When a robot's slew axis is near zero, the fitter needs to see it at a glance. A gauge pin then sets it exactly. This part points from a fixed cast wall at the rim of the turning flange.

Datum: a point on the wall.
- The wall leans back from the flange by 1.2° as it rises. It has two M5 threads, 16 mm apart on a level line, 20 mm above the datum.
- The flange's rim passes 104 mm in front of the wall and bears no mark. Its underside is 11 mm above the datum.
- The part must not touch the flange, whatever the slew angle.
- A lever swings 34 mm above the datum; stay below it.
- No load but a knock from a hand or tool. Dusty hall.
- 60 a year.

The sight line needs a stiff finger that comes close to the rim without reaching it. An angle does this in one piece: a 32 mm foot on the wall and a 100 mm arm, laser-cut from 4.76 mm S235 and bent once.

The arm ends about 4 mm short of the rim. Square to the leaning wall, it rises 2 mm toward its tip, so its top there is about 7 mm above the datum and 4 mm below the flange's underside. It is 30 mm wide and narrows over its last 30 mm to a 4 mm tip, which is fine enough for a coarse setting.

The pointer alone can't show zero, as the rim comes without a mark for the tip to point at. Each robot gets one at assembly: with the pointer screwed on and the gauge pin in, the fitter scribes a line down the rim opposite the tip, as far as its lower edge, and paints it 1 mm wide. The line is taken from the tip itself, so errors of the wall, the threads and the bend don't shift the zero that it shows.

The inside bend radius is 6 mm, 1.25 times the thickness. The two 5.5 mm holes lie 20 mm up the foot, so the screw heads clear the bend. They are drilled after bending, so the bend's error doesn't move them.

The part in FreeCAD (millimetres):

```python
"""Zero pointer. At assembly, with the gauge pin in, a line is scribed on the flange's rim opposite its tip."""

import math
import FreeCAD as App
import Part
from FreeCAD import Vector

PLATE_5 = 4.76
BEND = 1.25
CLEAR = {3: 3.4, 4: 4.5, 5: 5.5, 6: 6.6, 8: 9, 10: 11, 12: 13.5, 16: 17.5, 20: 22}
POINTER = (100, 30, 32)
POINTER_SCREWS = [(20, -8), (20, 8)]


def pointer_point(end):
    """The pointer's outline from x = 0, with its tip at x = end."""
    half, taper = POINTER[1] / 2, end - 30
    return [(0, -half), (taper, -half), (end, -2), (end, 2), (taper, half), (0, half)]


def make_zero_pointer():
    """An angle: its foot lies on z = 0, and its arm stands along z. The origin is the datum, and x points up the wall."""
    (long, wide, high), t, r = POINTER, PLATE_5, BEND * PLATE_5
    y = -wide / 2
    c = r + t  # centre of the bend, in x and z
    inner = c - r * math.sqrt(0.5)
    outer = c - c * math.sqrt(0.5)
    profile = Part.Wire([
        Part.LineSegment(Vector(high, y, 0), Vector(high, y, t)).toShape(),
        Part.LineSegment(Vector(high, y, t), Vector(c, y, t)).toShape(),
        Part.Arc(Vector(c, y, t), Vector(inner, y, inner), Vector(t, y, c)).toShape(),
        Part.LineSegment(Vector(t, y, c), Vector(t, y, long)).toShape(),
        Part.LineSegment(Vector(t, y, long), Vector(0, y, long)).toShape(),
        Part.LineSegment(Vector(0, y, long), Vector(0, y, c)).toShape(),
        Part.Arc(Vector(0, y, c), Vector(outer, y, outer), Vector(c, y, 0)).toShape(),
        Part.LineSegment(Vector(c, y, 0), Vector(high, y, 0)).toShape(),
    ])
    pointer = Part.Face(profile).extrude(Vector(0, wide, 0))

    points = [Vector(0, y, z) for z, y in pointer_point(long)]
    outline = Part.Face(Part.makePolygon(points + points[:1]))
    pointer = pointer.common(outline.extrude(Vector(high, 0, 0)))

    holes = [Part.makeCylinder(CLEAR[5] / 2, t + 2, Vector(x, y, -1)) for x, y in POINTER_SCREWS]
    return pointer.cut(holes).removeSplitter()


result = make_zero_pointer()
Part.show(result)
```
